This is the white belly of a small hexacopter: it closes the upper shell, houses the cell and stands on the floor. Datum: the floor under the rotor centre, nose toward -x, millimetres.
- Upper shell: six 11 sleeves end at z 7.3, on a 37.5 radius at 30° and every 60°. Opposite its arm each has a tab, 0.4 proud, with a ledge at z 8.3. The arms' seam is a 64 radius dome, crown z 15; the tail's rises from z 12.3 at x 11 to z 14.4 at x 26, where that is above the dome. Two 3 bosses for 1.4 screws end at z 11.5, at (1, ±13.4).
- Motor cans end at z 7.6 and need air.
- Flight board: underside z 13, the upper shell's 1 pegs through it at (18.3, ±6.4), a power socket under its tail (x 16.9 to 21.1, 7.65 wide, down to z 9.6), lamps at (-6.2, ±11) and (8.1, ±11).
- Nose: a barrel 15.7 wide and 15.1 high about z 12.7, its back at x -12.5; ears 1.4 thick about z 10.7, x -17.9 to -12.5, out to y ±10.3.
- Cell: 27 x 18 x 6, with a protection board behind it at mid-height, 4.5 x 16.5 x 3.6; may swell a tenth; enters from the tail, leaves without tools.
- Survives a 1 m boxed drop; 100,000 a year.

The cell sets the middle. Its bay is 6.6 mm high, a tenth more than the pouch, with two bulkheads in front. Behind, a tongue in the floor, 7 mm wide and 1 mm thick, carries a 1.1 mm barb. Bending it that far over about 13 mm strains it 1.5 x 1 x 1.1 / 13² = 1%, which ABS bears. A window in the floor lets a thumbnail push the cell out.

Six loops spring 0.3 mm over the shell's tabs. The cup wall is cut away behind their 1 mm legs, so the legs can bend over their whole free length.

Under each motor three ribs stop 0.05 mm short of the can, and the foot is an open cage of three 3 mm straps that lets air in. Slots in the floor pass the lamps' light.

I mould it in white ABS. The cavity rises under the loops, and through the window under the cell's hoods, so there are no slides.

The model, in build123d:

```python
"""Lower frame."""

import functools
import math
from itertools import accumulate
from build123d import *

WALL = 1
DRAFT = math.tan(math.radians(1))
BORE_DRAFT = math.tan(math.radians(0.8))
RIB_DRAFT = math.tan(math.radians(0.55))
POD_DRAFT = math.tan(math.radians(1.6))
ROTOR_CIRCLE = 37.5
PODS = {"front": (150, 358, 117), "middle": (90, 249, 90), "rear": (30, 180, 63)}  # right side: bearing of the pod, of its arm, and of the key of a rotor guard, which this part does not use
POD_SEAM = 7.3
POD_TOP = 20.6
SLEEVE_D = 11
MOTOR_RIB_T = 1.1
KNUCKLE = [(0, 0), (0, 4.7), (2.4, 4.75), (6.3, 3.0)]
TAB_H = 1.0
CUP_FLOOR, CUP_EDGE = 4.7, 1.0
LOOP_ARC, LOOP_WINDOW_ARC, LOOP_T, LOOP_BAR, LOOP_CORNER, LOOP_FOOT = 86, 62, 1.0, 1.2, 0.9, 5.3
LOOP_ROOT = 5.8  # the legs are free from here up, and spring 0.3
FOOT_D, FOOT_SOLE, FOOT_CENTRE, FOOT_STRAP, FOOT_WINDOW = 7, 4, 3.1, 3, 3.9
CLEAR, LATCH_PLAY, CRUSH = 0.1, 0.15, 0.04
DOME_TOP, DOME_R = 17.5, 64
ARM_UPPER, ARM_LOWER, ARM_CHAMFER = 2.5, 2.0, 0.85
CREASES = [
    [(6, 13.4), (9.8, 15.5), (13, 16.6), (17, 17.3), (22, 17.5), (28.6, 17.4)],
    [(28.6, 20.1), (22, 20.3), (16.5, 20.2), (11.7, 19.6), (7.8, 18.6), (4, 17.3), (0.5, 16.6), (-2.6, 17.8), (-3.8, 20.5), (-3.6, 23.6), (-2.5, 27.8), (-0.2, 33.4)],
    [(-2.7, 34.3), (-5.2, 27.9), (-6.5, 23.4), (-7.3, 19.6), (-8.8, 17.4), (-11.2, 16.8), (-13.8, 17.4), (-17.5, 18.7), (-21.5, 19.5), (-28.6, 19.9)],
    [(-28.6, 17.2), (-25, 17.1), (-21.4, 16.7), (-17.5, 15.8), (-13.7, 14.4), (-11, 13), (-8.5, 11.2)],
]
TAIL_SEAM = [(11, 12.3), (26, 14.4)]
TRAY_Z, TAIL_TRAY_Z = 8.4, 9.6
TRAY_PLAN = [(-18.9, 11.4, 0.6), (-11.8, 13, 0.6), (-9.6, 17, 1.5), (8.4, 17, 1.5), (12.7, 12.3, 0.6)]
TAIL_TRAY_PLAN = [(7, 12.2, 1), (12.6, 12.1, 1), (21.2, 8.5, 1.5), (23.4, 0, 20)]
BELLY_X, BELLY_W, BELLY_Z, BELLY_EDGE = (-17.9, 16.6), 21.2, 2, 0.5
CHIN_X, CHIN_TOP = -19.4, 7.3
LUG_X, LUG_Y, LUG_T, LUG_Z = (-2.6, 1), 16, 1.5, 6.7
PORT_W = 9.6  # the opening in the tail, round the power socket
LAMPS = {"red": (-6.2, 11), "blue": (8.1, 11)}
LAMP_SLOT_Y, LAMP_SLOT = 12.4, (3.4, 1.8)  # they pass the light, and cooling air on its way to a slot in the upper shell's flank
THUMB_WINDOW_X, THUMB_WINDOW_W = (-16.2, -3), 9  # a thumbnail reaches the cell's front end and pushes it out
BULKHEAD_Y, HOOD_X, HOOD_Y = (5, 10.4), -8.5, 7.8
TONGUE_ROOT, TONGUE_W, TONGUE_SLOT = 3.5, 7, 1
BARB_H, BARB_LAND, BARB_FACES = 1.1, 0.3, (60, 35)  # degrees: the face that holds, and the lead-in; 5 to 10 N push the cell out
NOSE_SEAM = -17.9
NOSE_BACK = -12.5
NOSE_Z = 12.7
NOSE_W = 15.7
NOSE_H = 15.1
NOSE_FLAT = 9.8
NOSE_CORNER = 1.2
EAR_Y, EAR_T, EAR_Z = 10.3, 1.4, 10.7
EAR_GRIPS = (-17.1, -13.2)
MOTOR_L = 12
MOTOR_Z = POD_TOP - WALL
CELL_X = -11.3
CELL_L = 27
CELL_Z = BELLY_Z + WALL  # the bay's roof, at TAIL_TRAY_Z, leaves the pouch 10% to swell
FLIGHT_Z = 13
SCREW_HEAD_D = 2.7
SCREW_HOLE_D = 1.7
BOSS_D = 3
SHELL_SCREW = (1, 13.4)
SHELL_SCREW_Z = 9.5
SPIGOT_Z, SEAT_D = 11.5, 5.4  # the shell's bosses pass the flight board and enter the frame's seats
PEG = (18.3, 6.4)
PEG_HOLE_D = 1.3
LOW = (Align.CENTER, Align.CENTER, Align.MIN)


def polar(radius, angle):
    return Vector(radius * math.cos(math.radians(angle)), radius * math.sin(math.radians(angle)))


def both(x, y, z=0):
    return [(x, y, z), (x, -y, z)]


def pod_place(pod, side=1, facing="arm"):
    """On a pod's axis at the floor, with x toward its arm or its guard key."""
    bearing, arm, key = PODS[pod]
    return Location(polar(ROTOR_CIRCLE, side * bearing), (0, 0, side * {"arm": arm, "key": key}[facing]))


def pod_places(facing="arm"):
    return [pod_place(pod, side, facing) for pod in PODS for side in (1, -1)]


def dome_z(x, y, drop=0):
    return DOME_TOP - drop - DOME_R + math.sqrt(DOME_R**2 - x**2 - y**2)


def plan(half, inset=0, z=0):
    """The face inside a half outline and its mirror image, drawn in by inset."""
    corners = [*half[::-1], *((x, -y, r) for x, y, r in half if y)]
    spots = [Vector(x, y) for x, y, _ in corners]
    inward = [Vector(0, 0, 1).cross(b - a).normalized() for a, b in zip(spots, spots[1:] + spots[:1])]
    spots = [p + (m + n) * (inset / (1 + m.dot(n))) for p, m, n in zip(spots, inward[-1:] + inward, inward)]
    with BuildSketch() as outline:
        Polygon(*spots, align=None)
        for spot, (_, _, radius) in zip(spots, corners):
            if radius:
                fillet(outline.vertices().sort_by_distance(spot)[0], radius)
    return Pos(0, 0, z) * outline.face()


def oblong(x0, x1, width, radius=0):
    return [(x0, width / 2, radius), (x1, width / 2, radius)]


def tapered(half, z0, z1, inset=0, slope=DRAFT):
    """A drafted prism, true to the outline at z0 and narrower toward z1."""
    with BuildPart() as prism:
        loft([plan(half, inset, z0), plan(half, inset + slope * abs(z1 - z0), z1)], ruled=True)
    return prism.part


def turned(profile, arc=360, edges=()):
    """A profile of (r, z) revolved about z, centred on +x; edges are (corner number, radius)."""
    with BuildPart() as body:
        with BuildSketch(Plane.XZ.rotated((0, 0, -arc / 2))) as section:
            Polygon(*profile, align=None)
            for corner, radius in edges:
                fillet(section.vertices().sort_by_distance(Vector(profile[corner]))[0], radius)
        revolve(axis=Axis.Z, revolution_arc=arc)
    return body.part


def dome(top, radius, reach, x=0, skirt=None):
    """All that lies under a spherical crown, out to reach; a skirt carries its rim on flat."""
    rim = top - radius + math.sqrt(radius**2 - reach**2)
    with BuildPart() as body:
        with BuildSketch(Plane.XZ.shift_origin((x, 0, 0))):
            with BuildLine():
                RadiusArc((0, top), (reach, rim), radius)
                Polyline((reach, rim), *([(skirt, rim)] if skirt else []), (skirt or reach, -20), (0, -20), (0, top))
            make_face()
        revolve(axis=Axis((x, 0, 0), (0, 0, 1)))
    return body.part


def arm_dome(drop):
    return dome(DOME_TOP - drop, DOME_R, 40)


@functools.cache
def under_seam():
    """All that lies under the seam of the two shells: flat at the pods, arched along the arms, rising at the tail."""
    crown = DOME_TOP - ARM_UPPER
    with BuildPart() as under:
        add(dome(crown, DOME_R, math.sqrt(DOME_R**2 - (DOME_R - crown + POD_SEAM) ** 2), skirt=90))
        with BuildSketch(Plane.XZ):
            Polygon((TAIL_SEAM[0][0], 0), (TAIL_SEAM[1][0], 0), *TAIL_SEAM[::-1], align=None)
        extrude(amount=13.3, both=True)
    return under.part


def arm_outline(spread, drop=None, z=None):
    """The three right arms in plan, spread beyond their creases; it lies under the dome by drop, or flat at z."""
    curves = []
    for crease in CREASES:
        steps = [0, *accumulate(math.dist(a, b) for a, b in zip(crease, crease[1:]))]
        line = Edge.make_spline([Vector(p) for p in crease], parameters=steps)
        spots = [Vector(p) + line.tangent_at(Vector(p)).cross(Vector(0, 0, spread)) for p in crease]
        curves.append(Edge.make_spline([Vector(p.X, p.Y, z if drop is None else dome_z(p.X, p.Y, drop)) for p in spots], parameters=steps))
    return Wire([edge for a, b in zip(curves, curves[1:] + curves[:1]) for edge in (a, Edge.make_line(a @ 1, b @ 0))])


def arms(levels, limit, mode):
    """Both sides' arms through levels of (spread, drop), from the lowest up, bounded by a dome."""
    wires = [arm_outline(levels[0][0], z=0), *(arm_outline(*level) for level in levels), arm_outline(levels[-1][0], z=20)]
    with BuildPart() as web:
        add(Solid.make_loft(wires, ruled=True))
        add(arm_dome(limit), mode=mode)
        mirror(about=Plane.XZ)
    return web.part


def knuckle_plan(inset, z):
    return plan([(x, y, 0.4 * (x > 6)) for x, y in KNUCKLE[1:]], inset, z)


def sleeve_r(z):
    return SLEEVE_D / 2 - POD_DRAFT * abs(z - POD_SEAM)


def post(d, z0, z1):
    """A round post that thickens toward its root at z1."""
    return turned([(0, z0), (d / 2, z0), (d / 2 + DRAFT * abs(z1 - z0), z1), (0, z1)])


def ear_half(x):
    """Half the thickness of the nose's ears, which taper toward its back."""
    return EAR_T / 2 - BORE_DRAFT * (x - NOSE_SEAM)


def cup(inset=0):
    """The cup under a pod, with its domed foot and its half of the knuckle."""
    top, floor, r = POD_SEAM + 1 + inset, CUP_FLOOR + inset, FOOT_D / 2 - inset
    with BuildPart() as body:
        add(turned([(0, floor), (sleeve_r(floor) - inset, floor), (SLEEVE_D / 2 + POD_DRAFT * (1 + inset) - inset, top), (0, top)], edges=[(1, CUP_EDGE - 0.8 * inset)]))
        with BuildSketch(Plane.XZ):
            with BuildLine():
                sole = (FOOT_SOLE / 2 - inset / 4, inset)
                Polyline((r, FOOT_CENTRE), (r + 0.06, floor), (0, floor), (0, inset), sole)
                Spline(sole, (r, FOOT_CENTRE), tangents=[(1, 0.6), (0.03, 1)])
            make_face()
        revolve(axis=Axis.Z)
        loft([knuckle_plan(inset + 0.5, floor), knuckle_plan(inset + 0.05, floor + 0.5), knuckle_plan(inset - 0.02, top)], ruled=True)
        if not inset:
            with BuildSketch(Plane.XY.offset(FOOT_WINDOW)):  # three windows leave three straps
                apex = Vector(FOOT_STRAP / 2 / math.sin(math.radians(60)), 0)
                with PolarLocations(0, 3):
                    Polygon(apex, apex + polar(4, -60), apex + polar(4, 60), align=None)
            extrude(amount=-FOOT_WINDOW - 1, taper=-1, mode=Mode.SUBTRACT)
    return body.part


def loop():
    """The latch loop, which springs over the pod's tab; it lies toward +x."""
    inner, bar = SLEEVE_D / 2 + CLEAR, POD_SEAM + TAB_H + LATCH_PLAY
    heel, outer, top = inner - LOOP_T, inner + LOOP_T, bar + LOOP_BAR
    with BuildPart() as latch:
        add(turned([(heel - 1, 0), (outer + 1, 0), (outer + 1, top), (heel - 1, top)], LOOP_ARC))
        fillet(latch.faces().sort_by(Axis.Z)[-1].edges().filter_by(GeomType.LINE), LOOP_CORNER)
        section = [(heel, CUP_FLOOR + 0.1), (outer, LOOP_FOOT), (outer, top - 0.3), (outer - 0.3, top + 0.1), (inner + 0.3, top + 0.1), (inner, top - 0.5), (inner, LOOP_ROOT), (heel, LOOP_ROOT)]
        add(turned(section, LOOP_ARC + 10, [(1, 0.8), (6, 0.25)]), mode=Mode.INTERSECT)
        add(turned([(heel - 1, CUP_FLOOR), (outer + 1, CUP_FLOOR), (outer + 1, bar), (heel - 1, bar)], LOOP_WINDOW_ARC), mode=Mode.SUBTRACT)
    return latch.part


def leg_reliefs():
    """The cup's wall is left out behind the legs of each loop, so that they bend over their whole length"""
    inner, outer, top = SLEEVE_D / 2 - WALL - 0.3, SLEEVE_D / 2 + CLEAR, POD_SEAM + 0.5
    relief = turned([(inner, LOOP_ROOT), (outer, LOOP_ROOT), (outer, top), (inner, top)], (LOOP_ARC - LOOP_WINDOW_ARC) / 2)
    return [place * Rot(0, 0, way * (LOOP_ARC + LOOP_WINDOW_ARC) / 4) * relief for place in loop_places() for way in (1, -1)]


def loop_places():
    return [place * Rot(0, 0, 180) for place in pod_places()]


def belly(inset=0):
    """The cell's box, open toward the tail."""
    with BuildPart() as box:
        add(tapered([(BELLY_X[0], BELLY_W / 2, 0.5), (BELLY_X[1] + 1.3 * inset, BELLY_W / 2, 0)], TAIL_TRAY_Z + 0.4 + 2 * inset, BELLY_Z + inset, inset - 0.02))
        if not inset:
            fillet(box.faces().sort_by(Axis.Z)[0].edges().sort_by(Axis.X)[:-1], BELLY_EDGE - 0.1)
    return box.part


def nose_section(x, inset=0):
    """The barrel's section at x: flat sides, arched top and bottom."""
    y, corner, crown = NOSE_W / 2 - inset, NOSE_FLAT / 2 - 0.55 * inset, NOSE_H / 2 - inset
    with BuildSketch() as section:
        with BuildLine():
            for way in (1, -1):
                ThreePointArc((y, way * corner), (0, way * crown), (-y, way * corner))
                Line((way * y, corner), (way * y, -corner))
        make_face()
        fillet(section.vertices(), max(NOSE_CORNER - inset, 0.3))
    return Plane.YZ.offset(x).shift_origin((x, 0, NOSE_Z)) * section.face()


def cradle():
    """The nose's seat in the front wall of the lower frame."""
    with BuildPart() as seat:
        extrude(nose_section(CHIN_X - 1, -CLEAR), amount=NOSE_SEAM - CHIN_X + 2.5, dir=(1, 0, 0))
        add(tapered(oblong(CHIN_X - 1.2, NOSE_SEAM + 1.7, NOSE_W + 2 * CLEAR + 0.5), 18, CHIN_TOP))
    return seat.part


def port():
    """The opening in the tail: the power socket hangs in it, and fingers reach its plug."""
    return tapered(oblong(BELLY_X[1] - 2, TAIL_SEAM[1][0], PORT_W), 18, CELL_Z)


def barb_profile():
    """The catch behind the pouch, from its holding face to the tongue's tip."""
    hold, lead_in = (BARB_H / math.tan(math.radians(angle)) for angle in BARB_FACES)
    return list(zip(accumulate((CELL_X + CELL_L + CLEAR, hold, BARB_LAND, lead_in)), (CELL_Z, CELL_Z + BARB_H, CELL_Z + BARB_H, CELL_Z)))


@functools.cache
def frame_skin():
    """The outside of the lower frame, running on over the seam."""
    with BuildPart() as skin:
        add(arms([(0.15, ARM_UPPER + ARM_LOWER + 0.3), (ARM_CHAMFER, ARM_UPPER + ARM_LOWER - 0.6), (ARM_CHAMFER + 0.1, ARM_UPPER - 0.8)], ARM_UPPER + ARM_LOWER, Mode.SUBTRACT))
        split(bisect_by=Plane.XY.offset(CUP_FLOOR + 0.1))
        for half, floor in ((TRAY_PLAN, TRAY_Z), (TAIL_TRAY_PLAN, TAIL_TRAY_Z)):
            tray = tapered(half, 16, floor, -0.08)
            add(tray.fillet(BELLY_EDGE - 0.1, tray.faces().sort_by(Axis.Z)[0].edges()))
        add(belly())
        chin = tapered(oblong(CHIN_X, BELLY_X[0] + 2, NOSE_W, 0.6), TRAY_Z - 0.5, BELLY_Z)
        add(chin.fillet(BELLY_EDGE, chin.faces().sort_by(Axis.Z)[0].edges()))
        add([place * cup() for place in pod_places()])
        with Locations(*both(0, LUG_Y)):
            lug = tapered(oblong(*LUG_X, LUG_T, 0.4), TRAY_Z + 0.5, LUG_Z)
            add(lug.fillet(0.3, lug.faces().sort_by(Axis.Z)[0].edges()))
        with Locations((barb_profile()[-1][0], 0, BELLY_Z)):  # the tongue's tip
            Box(3, TONGUE_W, WALL, align=(Align.MAX, Align.CENTER, Align.MIN))
    return skin.part


@functools.cache
def frame_room():
    with BuildPart() as room:
        drop = ARM_UPPER + ARM_LOWER - WALL - 0.08
        add(arms([(0.45 - WALL, drop + 0.2), (ARM_CHAMFER - WALL - 0.02, drop - 0.3), (ARM_CHAMFER + 0.1 - WALL, ARM_UPPER - 1.2)], drop, Mode.SUBTRACT))
        split(bisect_by=Plane.XY.offset(CUP_FLOOR + WALL + 0.1))
        for half, floor in ((TRAY_PLAN, TRAY_Z), (TAIL_TRAY_PLAN, TAIL_TRAY_Z)):
            add(tapered(half, 17, floor + WALL, WALL - 0.1))
        add(belly(WALL))
        add(tapered(oblong(CHIN_X + WALL, BELLY_X[0] + 3, NOSE_W - 2 * WALL, 0.3), TRAY_Z + 2, CELL_Z))
        add([place * cup(WALL) for place in pod_places()])
        add([cradle(), port()])
    return room.part


@functools.cache
def frame_fittings():
    """Ribs under the motors, seats for the flight board and the nose's ears, the bulkheads between nose and cell, and the tongue's barb"""
    with BuildPart() as fittings:
        with Locations(*pod_places()):
            with PolarLocations(0, 3, 60):
                add(tapered(oblong(FOOT_D / 2 - WALL + 0.12, SLEEVE_D / 2 - WALL - 0.3, MOTOR_RIB_T), CUP_FLOOR + 0.5, MOTOR_Z - MOTOR_L - 0.05))
        with Locations(*both(*SHELL_SCREW)):
            add(post(SEAT_D, FLIGHT_Z, TRAY_Z + 0.5))
            r = BOSS_D / 2 + CLEAR
            add(turned([(0, SPIGOT_Z), (r, SPIGOT_Z), (r + 0.03, FLIGHT_Z - 0.3), (r + 0.3, FLIGHT_Z), (0, FLIGHT_Z)]), mode=Mode.SUBTRACT)
        with Locations(*both(*PEG)):
            add(post(PEG_HOLE_D + 2 * WALL + 0.1, FLIGHT_Z, TAIL_TRAY_Z + 0.5))
            add(post(PEG_HOLE_D, TAIL_TRAY_Z + WALL + 0.4, FLIGHT_Z), mode=Mode.SUBTRACT)
        for x in EAR_GRIPS:
            with Locations(*both(x, EAR_Y - 0.15)):
                add(post(WALL, EAR_Z - ear_half(x) + CRUSH, TRAY_Z + 0.5))
        top = TAIL_TRAY_Z + WALL
        with Locations(*both(0, sum(BULKHEAD_Y) / 2)):  # they back the nose's rim and stop the cell
            wall = tapered(oblong(NOSE_BACK - 0.04, CELL_X - CLEAR, BULKHEAD_Y[1] - BULKHEAD_Y[0]), CELL_Z - 0.2, top, slope=RIB_DRAFT)
            add(wall.chamfer(0.3, None, wall.faces().sort_by(Axis.Z)[-1].edges().sort_by(Axis.X)[:1]))
        with Locations(*both(0, (BULKHEAD_Y[0] + 0.3 + HOOD_Y) / 2)):  # their hoods keep the cell off the flight board
            add(tapered(oblong(NOSE_BACK + 0.6, HOOD_X, HOOD_Y - BULKHEAD_Y[0] - 0.3), TAIL_TRAY_Z, top))
        barb = barb_profile()
        with BuildSketch(Plane.XZ):
            Polygon((barb[-1][0], CELL_Z - 0.2), *barb[::-1], (barb[0][0], CELL_Z - 0.2), align=None)
        extrude(amount=TONGUE_W / 2, both=True)
    return fittings.part


@functools.cache
def frame_holes():
    """Screw holes, lamp slots, the slots beside the tongue, and the thumb window, through which the mould reaches the hoods' undersides"""
    with BuildPart() as holes:
        with Locations(*both(*SHELL_SCREW, TRAY_Z - 1)):
            Cylinder(SCREW_HEAD_D / 2 + 0.15, SHELL_SCREW_Z - TRAY_Z + 1, align=LOW)
            Cylinder(SCREW_HOLE_D / 2, SPIGOT_Z - TRAY_Z + 1, align=LOW)
        with BuildSketch(Plane.XY.offset(TRAY_Z + WALL)):
            with Locations(*[spot for x, _ in LAMPS.values() for spot in both(x, LAMP_SLOT_Y)]):
                SlotOverall(*LAMP_SLOT, rotation=90)
        extrude(amount=-1.5)
        with BuildSketch(Plane.XY.offset(CELL_Z)):
            with Locations(*both((TONGUE_ROOT + BELLY_X[1] + 1) / 2, (TONGUE_W + TONGUE_SLOT) / 2)):
                SlotOverall(BELLY_X[1] + 1 - TONGUE_ROOT, TONGUE_SLOT)
            with Locations((sum(THUMB_WINDOW_X) / 2, 0)):
                RectangleRounded(THUMB_WINDOW_X[1] - THUMB_WINDOW_X[0], THUMB_WINDOW_W, 2)
        extrude(amount=-1.5)
        add(tapered(oblong(CELL_X - 0.26, HOOD_X + 0.4, 2 * HOOD_Y + 0.8), BELLY_Z - 0.5, TAIL_TRAY_Z, slope=RIB_DRAFT))
    return holes.part


with BuildPart() as frame:
    add(frame_skin())
    add(frame_room(), mode=Mode.SUBTRACT)
    add(under_seam(), mode=Mode.INTERSECT)
    add(frame_fittings())
    add([frame_holes(), *leg_reliefs()], mode=Mode.SUBTRACT)
    with Locations(*loop_places()):
        add(loop())

result = frame.part
```
